Design the arm that links a small lead screw to the sliding sleeve of a pipetting channel. Through it, the screw pushes the sleeve down to clamp a tip and lifts it again to let go.

- Sleeve: stainless, 4 mm bore, with a seat of 6.35 mm diameter and 6 mm length. Above the seat it grows to 6.5 mm, below it shrinks to 6 mm.
- Screw: steel, M4 x 0.7, parallel to the sleeve, 13 mm from its axis.
- Force: 45 N down at the sleeve. Stroke 8.4 mm, once each way for every tip.
- The next channels stand at a pitch of 9 mm, on both sides of the sleeve; their parts there are 8.6 mm wide.
- Free height: from 2 mm below the seat to its top.
- The arm must not turn or slip on the sleeve.
- 600 a year.

The arm serves as its own nut. Phosphor bronze runs well against a steel screw, so the M4 thread is cut straight into it, which saves a separate piece. 6 mm of thickness gives over eight threads and fills the sleeve's seat.

The outline is a plain bar, 8.6 x 22.3 mm with 2 mm corners, milled from one side. 8.6 mm leaves 0.4 mm to the neighbour.

The sleeve has no shoulder below the arm, so the downward push relies on the press fit. The hole is 6.33 mm on a 6.35 mm seat. That gives an estimated 70 MPa over 120 mm²; at a friction of 0.1 it holds about 800 N against 45 N.

The walls beside the hole are 1.1 mm thick, and the press stretches them to an estimated 240 MPa at the bore, the highest stress in the part. Bending between the holes adds only about 9 MPa.

CAD program (OpenSCAD, mm):

```openscad
// Squeeze yoke. The sleeve's axis is z, and its seat runs from z = 34 to z = 40.

$fn = 96;

NOSE_W = 8.6;
DRIVE_Y = 13;
SLEEVE_SEAT = 6.35;
YOKE_Z = 34;
YOKE_T = 6;
CORNER_R = 2;
eps = 0.01;

module rounded_rect(low, high, r) {
    translate(low + [r, r])
        offset(r = r)
            square(high - low - 2 * [r, r]);
}

// An arm from the channel's axis to a drive's screw.
module yoke(top, bore, drive) {
    translate([0, 0, top - YOKE_T])
        difference() {
            linear_extrude(YOKE_T)
                rounded_rect([-NOSE_W / 2, -NOSE_W / 2], [NOSE_W / 2, DRIVE_Y + 5], CORNER_R);
            translate([0, 0, -eps])
                cylinder(d = bore, h = YOKE_T + 2 * eps);
            translate([0, DRIVE_Y, -eps])
                cylinder(d = drive, h = YOKE_T + 2 * eps);
        }
}

yoke(YOKE_Z + YOKE_T, SLEEVE_SEAT - 0.02, 4);
```
